The user tightens a vise with this bar, which slides through a 14.5 mm cross hole in the screw's 35 mm head and is pushed with up to 580 N about 158 mm from the screw's axis. If someone slips a pipe over it, it should bend before the screw sees much more than 150 N m. A rubber ring, 8 mm long with a 13.6 mm bore, sits inside each end; one end must be able to pass the hole and then takes a separate knob, 12 mm long, with a 10 mm bore 9.5 mm deep and a 0.7 mm chamfer at its mouth; 4,000 are needed a year, with a finish that stands oily hands and damp.

Strength has an upper limit here as well as a lower one. A 14 mm bar has a section modulus of 269 mm³. The hand's 580 N act 140 mm from the head's face and give 81 N m, about 300 MPa. Drawn 23MnB4 wire, left unhardened, yields at roughly 450 to 500 MPa, so a bar of it starts to yield at its surface with 136 to 151 N m on the screw. That hardly shows yet: a round bar carries 1.7 times as much before it folds, here 206 to 229 N m at the head's face, and the screw sees a little more. With wire in this state a bar overshoots the 150 N m by some 40 to 50%. This one is therefore soft-annealed after heading, to a yield of 320 to 360 MPa, which the order states; it folds at 146 to 165 N m and still bears the hand's 300 MPa, though with little to spare. Hardening would remove that safeguard. The annealing comes before turning and polishing, which take off any scale.

The same wire heads well cold, so one knob, 18 mm in diameter and 12 mm long, is formed on the bar. The other end stays slim to pass the hole and the rings. It is turned down to a tenon of 10.04 mm, 8.5 mm long, for a press fit in the separate knob.

The shoulder lies 192 mm from the headed end. With rings and knob fitted, the bar's tip reaches 166 mm from the screw. It is polished and chromed.

The model, in OpenSCAD:

```openscad
// Handle.

$fn = 96;

HANDLE_D = 14;  // soft-annealed after heading, to a yield of 320 to 360 MPa: it folds to spare the screw
KNOB_D = 18;
KNOB_L = 12;
KNOB_R = 5;
HANDLE_L = 204;
TENON_D = 10;
TENON_L = 8.5;
TENON_PRESS = 0.04;

r = HANDLE_D / 2;
k = KNOB_D / 2;
t = (TENON_D + TENON_PRESS) / 2;
end = HANDLE_L - KNOB_L;

// Points of a quarter arc about centre, from angle a to angle b
function arc(centre, radius, a, b, n = $fn / 4) = [
    for (i = [0:n])
        let (angle = a + (b - a) * i / n)
        centre + radius * [cos(angle), sin(angle)]
];

module profile() {
    polygon(concat(
        [[0, 0]],
        arc([k - KNOB_R, KNOB_R], KNOB_R, -90, 0),
        arc([k - 0.5, KNOB_L - 0.5], 0.5, 0, 90),
        arc([r + 0.7, KNOB_L + 0.7], 0.7, 270, 180),
        arc([r - 0.3, end - 0.3], 0.3, 0, 90),
        arc([t + 0.5, end + 0.5], 0.5, 270, 180),
        [
            [t, end + TENON_L - 0.5],
            [t - 0.5, end + TENON_L],
            [0, end + TENON_L]
        ]
    ));
}

rotate_extrude() profile();
```
